Two M3 button-head screws hold the contact head of a wafer test card. A screw that works loose would spoil the tips' level or drop onto a wafer, so each needs locking after final assembly. 600 locks a year.

From the face under the screw head, on its axis:
- The head is 5.7 mm across and 1.65 mm high, with a 2 mm hexagon socket.
- It sits on a strip 6 mm wide, in a channel whose walls are 3.4 mm from the axis.
- The wafer passes 3.5 mm above the face; keep at least 0.5 mm away from it.
- 20 to 85 °C, clean air, and a wash in alcohol.
- The lock must show at a glance that nobody has touched the screw.

The screws are already tight when this goes on, so I want something that needs no access beneath the head. A drop of epoxy does it. It is a paste that does not slump, pressed into the hexagon socket through a dispensing needle, then laid over the head, and it sets there. No key can enter without breaking it, and the break shows.

The drop is 6.6 mm across, which leaves 0.45 mm of resin round the rim of the head and 0.1 mm to the channel walls. It is 2.3 mm high, so 0.65 mm covers the crown and 1.2 mm remains to the wafer. The edge is rounded over almost the full height, and the paste keeps that shape until it sets. No mould is needed. A runny resin would not do: the drop reaches 0.3 mm past each edge of the strip, and resin that flows would drain off the crown into the 0.4 mm gaps between strip and walls.

CAD program (CadQuery, mm):

```python
"""Head lock."""

import cadquery as cq

SCREW_Y = 21.5
HEAD_LOCK = (6.6, 2.3)
BED_L = 33


def button_screw(d, length, head_d, head_h, key):
    """ISO 7380."""
    rim, crown = (head_d / 2, 0.15 * head_h), (0.6 * key, head_h)
    socket = (
        cq.Workplane("XY", origin=(0, 0, head_h))
        .polygon(6, key, circumscribed=True)
        .extrude(-0.6 * head_h)
        .rotate((0, 0, 0), (0, 0, 1), 30)
    )
    return (
        cq.Workplane("XZ")
        .moveTo(0, -length)
        .lineTo(d / 2, -length)
        .lineTo(d / 2, 0)
        .lineTo(head_d / 2, 0)
        .lineTo(*rim)
        .radiusArc(crown, -0.6 * head_d)
        .lineTo(0, head_h)
        .close()
        .revolve(360, (0, 0, 0), (0, 1, 0))
        .cut(socket)
    )


def make_head_screw():
    return button_screw(d=3, length=20, head_d=5.7, head_h=1.65, key=2)


def make_lock(screw, across, high):
    """A blob of resin over a screw's head. The cut named seat starts 5 mm from the axis and misses this blob, whose radius is 3.3 mm."""
    seat = (
        cq.Workplane("XY")
        .box(across, across, high, centered=(True, False, False))
        .translate((0, BED_L / 2 - SCREW_Y - across, 0))
    )
    return (
        cq.Workplane("XY")
        .circle(across / 2)
        .extrude(high)
        .faces(">Z")
        .edges()
        .fillet(0.95 * high)
        .cut(seat)
        .cut(screw)
    )


head_screw = make_head_screw()

result = make_lock(head_screw, *HEAD_LOCK)
```
